Four shafts guide a small carriage vertically in ball bushes, so that a load cell on it reads a belt's force with little friction. Take the carriage's top face in its normal position as zero.

Each shaft stands in a seat in the carriage, 8.03 mm in diameter and 1.5 mm deep, with a 4.5 mm clearance hole below it. The fixed bush is for an 8 mm shaft and reaches from 19 to 43 mm. The carriage must be able to rise until it meets the bush. It may drop only 4.5 mm before a 14 mm stop washer on the shaft's upper end lands on the bush.

The belt's force of up to 100 N goes through a central stud, so the shafts see only small side loads. Indoor air, light oil. Four a year.

The bush's balls run directly on the shaft and would groove soft steel, so I start from hardened and ground 8 mm shaft bar and leave its surface untouched.

The length adds up from the job: 1.5 mm in the seat, 19 mm of rise, 24 mm of bush and 4.5 mm of drop make 49 mm. All four must match, so that the stop washers land together.

Both ends are drilled and tapped M4, 12 mm deep. The lower thread pulls the shaft into its seat; the upper one holds the stop washer. This leaves 25 mm of solid bar between the holes and nothing on the outside that could catch in the bush.

The bar is cut to length, faced square and chamfered 0.3 mm on a lathe. The chamfer lets the shaft enter the bush without pushing balls out.

The part in build123d (millimetres):

```python
"""Guide shaft. z = 0 is its lower end, 1.5 mm below the carriage's top face; z points up."""

from build123d import *

EDGE = 0.3  # broken edges
GUIDE_D, GUIDE_L, GUIDE_THREAD = 8, 49, 12
LOW = (Align.CENTER, Align.CENTER, Align.MIN)
FLIP = Rot(180, 0, 0)
d = GUIDE_D
length = GUIDE_L
thread = 4
depth = GUIDE_THREAD

with BuildPart() as rod:
    Cylinder(d / 2, length, align=LOW)
    chamfer(rod.edges().filter_by(GeomType.CIRCLE), EDGE)
    with Locations(Pos(0, 0, length), FLIP):
        Hole(thread / 2, depth)

result = rod.part
```
